The encoder on the back of our 60 mm square motor needs closing in to IP40. Distances run back from the rear cap's face, and sideways or up from the shaft's axis.

- The rear cap has a raised octagonal rim, 53.2 mm across flats and 2 high. A soft gasket outside it must work at 0.8 mm thick, never less.
- The encoder fills a 49.6 mm circle, and the turning shaft ends at 16.3 mm.
- Four M3 × 25 pan-head screws enter threads in the cap's face at (26.5, 16.9) and each quarter turn; give them 5 to 6 mm of thread.
- A cable hood sits 30 mm above the axis and ends at 16.5 mm. Two of its M2.5 screws go into your part at 7 mm, 13.3 to each side. Six thin wires drop from it to a plug at 6.1 mm, 3.7 sideways.
- A long key must pass four M4 screws on a 47.14 mm square.

Stay within 30 mm of length. 20,000 a year.

A deep box with threads and a sealing face, 20,000 times a year, is a die casting in A380, faced on the rim and drilled.

It is 22 mm long on a 0.8 mm gasket. With a 2.2 mm end wall, the inside floor lies at 20.6 mm, 4.3 behind the shaft's end. The octagonal room clears the cap's rim by 0.2 mm a side and so locates the cover. Four ribs inside land on top of that rim, so the screws can't squeeze the gasket below 0.8 mm however hard they are driven.

The outside has recessed corners for the key. Each cover screw sits on a step 3.5 mm deep, which hides its 2.4 mm head and leaves 5.7 mm of its length in the cap.

On top, a flat is milled 30 mm above the axis, with two M2.5 threads for the hood. The wires pass through a notch 12 mm wide and 9 deep. It is open towards the cap, so the cover slides on over wires already plugged in.

The part in CadQuery (millimetres):

```python
"""Encoder cover.

Z runs back from the cover's faced rim, which lies 0.8 behind the rear cap's face; Y is up.
Sizes that end in _AT count from the motor's mounting face, 85.5 in front of the rear cap's face.
"""

import cadquery as cq
from math import cos, hypot, radians, sin, tan

FRAME = 60
EAR = 6
BAND = 40  # width of a side between two corner recesses
BAND_R = 2.5
RECESS_R = 3.8
RECESS_SET = 0.5  # the recess is sunk this far, to clear the head of an M4 cap screw
FRONT_CAP = 11
SHEET = 0.5
STATOR_SHEETS = 125
STACK = STATOR_SHEETS * SHEET
REAR_CAP = 12
SEAM = 0.8
SEAM_EDGE = 0.4  # chamfer on the cover's rim
COVER = 22
REAR_CAP_AT = FRONT_CAP + STACK
COVER_AT = REAR_CAP_AT + REAR_CAP + SEAM
TIE = (26.5, 16.9)
TIE_HOLE = 3.4
NOTCH_W = 6.4
COVER_STEP = 3.5
DRAFT_IN = 3
COVER_DRAFT_OUT = 1
COVER_DRAFT_IN = 2
STOCK = 0.4  # left on faces that are machined
CAST_R = 0.8
PAD_W = 34  # milled flat under the hood
PAD_DRAFT = 3  # the die shuts on this slope at the lead notch
ROOM_R = 3
CORE_NOTCH = 12  # way for the encoder's cores
RIM = 26.6  # raised rim of the rear cap that locates gasket and cover
RIM_H = 2
COVER_ROOM = RIM + 0.2
COVER_WALL = 2.2
COVER_R = 1
COVER_NOTCH = 9
STOP_D, STOP_L = 3, 8  # ribs in the cover that land on the rim and limit the gasket's squeeze
POLES = 8
ENCODER_MOUTH = (3.7, 19.5)
BOARD_D = 49.6
HOOD_AT = 70
HOOD_L = 32
HOOD_SCREWS_AT = (76.5, 92.5)
HOOD_SCREW_Y = 13.3
SMALL_M = 2.5
HOOD_SCREW = 8


def polar(radius, angle):
    return radius * cos(radians(angle)), radius * sin(radians(angle))


def turned(point, angle):
    c, s = polar(1, angle)
    return point[0] * c - point[1] * s, point[0] * s + point[1] * c


def rise(run, angle):
    return run * tan(radians(angle))


TIE_POINTS = [turned(TIE, 90 * k) for k in range(4)]
POLE_ANGLE = 360 / POLES


def body_outline(inset=0):
    """The section of stack, caps and cover: a square with four corner recesses.

    All its sides can be set in by the same distance.
    """
    corner = BAND / 2 - RECESS_SET
    run = FRAME / 2 - corner
    flank = hypot(run, RECESS_SET)
    side = FRAME / 2 - inset
    band = BAND / 2 - inset * (flank + RECESS_SET) / run
    corner -= inset * flank / (run - RECESS_SET)
    recess = [(side, band), (corner, corner), (band, side)]
    points = [turned(p, 90 * k) for k in range(4) for p in recess]
    inner = cq.selectors.BoxSelector((-BAND / 2, -BAND / 2, -1), (BAND / 2, BAND / 2, 1))
    return (
        cq.Sketch()
        .polygon(points + points[:1])
        .vertices(">X or <X or >Y or <Y")
        .fillet(BAND_R - inset)
        .reset()
        .vertices(inner)
        .fillet(RECESS_R + inset)
        .reset()
    )


def drafted_body(start, end, angle):
    """The body's section from z = start, where it has its full size, drafted toward z = end."""
    full = body_outline().moved(cq.Location((0, 0, start)))
    small = body_outline(rise(abs(end - start), angle)).moved(cq.Location((0, 0, end)))
    return cq.Workplane("XY").placeSketch(full, small).loft(ruled=True)


def octagon(apothem, radius):
    return (
        cq.Sketch()
        .regularPolygon(apothem / cos(radians(POLE_ANGLE / 2)), POLES, POLE_ANGLE / 2)
        .vertices()
        .fillet(radius)
        .reset()
    )


def hood_pad(length):
    """Stock on top of a casting, from its open face back, for the hood's flat seat."""
    bottom = FRAME / 2 - 2
    top = FRAME / 2 + STOCK + rise(length, PAD_DRAFT)
    return (
        cq.Workplane("XY", origin=(0, 0, -STOCK))
        .center(0, (bottom + top) / 2)
        .rect(PAD_W, top - bottom)
        .extrude(length + STOCK, taper=PAD_DRAFT)
    )


def lead_notch(x, width, depth):
    """An opening in the top wall, from the open face back."""
    half = width / 2
    slope = rise(depth, DRAFT_IN)
    return (
        cq.Workplane("XZ", origin=(0, FRAME / 2 + 2, 0))
        .polyline([(x - half, -1), (x + half, -1), (x + half - slope, depth), (x - half + slope, depth)])
        .close()
        .extrude(FRAME / 2 + 2 - BOARD_D / 2)
        .edges("|Y")
        .edges(">Z")
        .fillet(CAST_R)
    )


def hood_seat(screws_z):
    """Milled off the top of a casting: the flat and two tapped holes for the hood."""
    flat = cq.Workplane("XY", origin=(0, FRAME / 2, 0)).box(FRAME, EAR, FRAME, centered=(True, False, True))
    holes = (
        cq.Workplane("XZ", origin=(0, FRAME / 2, 0))
        .pushPoints([(-HOOD_SCREW_Y, screws_z), (HOOD_SCREW_Y, screws_z)])
        .circle(SMALL_M / 2)
        .extrude(HOOD_SCREW)
    )
    return flat.union(holes)


def cover_shell():
    """The cover's outside: the body's section with a step for each screw."""
    step = (TIE[0] + NOTCH_W / 2, TIE[1] + NOTCH_W / 2)
    section = (
        cq.Sketch()
        .push([turned(step, 90 * k) for k in range(4)])
        .rect(2 * NOTCH_W, 2 * NOTCH_W)
        .reset()
        .vertices()
        .fillet(NOTCH_W / 2)
        .reset()
    )
    steps = cq.Workplane("XY", origin=(0, 0, COVER)).placeSketch(section).extrude(-COVER_STEP, taper=DRAFT_IN)
    return (
        drafted_body(-STOCK, COVER, COVER_DRAFT_OUT)
        .edges(">Z")
        .fillet(COVER_R)
        .union(hood_pad(HOOD_AT + HOOD_L - COVER_AT))
        .cut(steps)
    )


STOP_Z = RIM_H - SEAM


def cover_casting():
    depth = COVER - COVER_WALL
    room = (
        cq.Workplane("XY", origin=(0, 0, -STOCK))
        .placeSketch(octagon(COVER_ROOM + rise(STOCK, COVER_DRAFT_IN), ROOM_R + 0.2))
        .extrude(depth + STOCK, taper=COVER_DRAFT_IN)
        .edges(">Z")
        .fillet(2)
    )
    growth = 2 * rise(depth - STOP_Z, COVER_DRAFT_IN)
    stop = (
        cq.Workplane("XY", origin=(COVER_ROOM, 0, STOP_Z))
        .slot2D(STOP_L, STOP_D, 90)
        .workplane(offset=depth - STOP_Z)
        .slot2D(STOP_L + growth, STOP_D + growth, 90)
        .loft(ruled=True)
    )
    casting = cover_shell().cut(room)
    for k in range(4):
        casting = casting.union(stop.rotate((0, 0, 0), (0, 0, 1), 45 + 90 * k))
    return casting.cut(lead_notch(ENCODER_MOUTH[0], CORE_NOTCH, COVER_NOTCH))


# the rim is faced, and its edge broken
rim_chips = (
    cq.Workplane("XY", origin=(0, 0, SEAM_EDGE - EAR))
    .box(2 * FRAME, 2 * FRAME, EAR, centered=(True, True, False))
    .cut(drafted_body(SEAM_EDGE, 0, 45))
)
tie_holes = cq.Workplane("XY").pushPoints(TIE_POINTS).circle(TIE_HOLE / 2).extrude(COVER)

cover = (
    cover_casting()
    .cut(rim_chips)
    .cut(hood_seat(HOOD_SCREWS_AT[1] - COVER_AT))
    .cut(tie_holes)
)

result = cover
```
